When a delivery robot's battery is replaced, it slides out rearward over the chassis plate. This part closes that way and comes off for the change.

Requirements, from a datum on the plate's top, on the centre line, 7 mm behind the battery (y rearward):
- Hold a foam pad, 120 × 20 mm, against the battery's end; its middle is 18 mm up and it is pressed from 10 mm to 7 mm.
- The battery is 135 mm wide and weighs 5 kg. Braking in reverse at 2.8 m/s² pushes 14 N rearward.
- The battery's plug leaves rearward at x = −24; its underside is 42 mm up and must stay free.
- The plate has M5 threads at (±45, 16). A caster screw lies flush in it at (0, 22.5).
- Frame posts, 14 mm across flats, stand at (±97, 38.5).
- Made 2,000 times a year, for dry indoor use.

A plain angle does this job: an upright face for the foam and a foot for the screws. It is laser-cut from 1.5 mm galvanised steel and folded once.

The face stands at y = 0, so the pad gets its 7 mm. At 30 mm high it backs the pad fully, yet ends 12 mm under the battery's plug, which can stay connected while the stop is fitted. Its width of 135 mm matches the battery and leaves the posts free.

The foot points away from the battery and is 26 mm long. Its two 5.5 mm holes are therefore open to a key from above once the robot's rear is uncovered. It lies flat over the caster's flush screw.

The squeezed pad pushes on the face all the time: a soft sponge pressed by 30% gives about 30 kPa, or 72 N on 2,400 mm². With the battery's 14 N that makes 86 N at most, about 16.5 mm above the foot: 1,419 N mm on a section modulus of 51 mm³, or 28 MPa. Even soft galvanised sheet yields only above 140 MPa.

The model, in CadQuery:

```python
"""Battery stop."""

import cadquery as cq


def both_sides(half):
    """A whole outline from its half at +x."""
    return [*half, *[(-x, y) for x, y in reversed(half)]]


SHEET_T = 1.5
CLEAR = {2.5: 2.9, 3: 3.4, 4: 4.5, 5: 5.5, 6: 6.6}  # ISO 273 medium
BATTERY = (135, 265, 85)
TRAY_LIP = 30
KEEPER_FOOT = 26
KEEPER_SCREWS = both_sides([(45, 16)])

# Sheet bent with an inner radius of SHEET_T
stop = (
    cq.Workplane("YZ")
    .moveTo(0, TRAY_LIP)
    .lineTo(0, 2 * SHEET_T)
    .tangentArcPoint((2 * SHEET_T, 0), relative=False)
    .lineTo(KEEPER_FOOT, 0)
    .lineTo(KEEPER_FOOT, SHEET_T)
    .lineTo(2 * SHEET_T, SHEET_T)
    .tangentArcPoint((SHEET_T, 2 * SHEET_T), relative=False)
    .lineTo(SHEET_T, TRAY_LIP)
    .close()
    .extrude(BATTERY[0] / 2, both=True)
    .copyWorkplane(cq.Workplane("XY", origin=(0, 0, SHEET_T)))
    .pushPoints(KEEPER_SCREWS)
    .hole(CLEAR[5])
)

result = stop
```
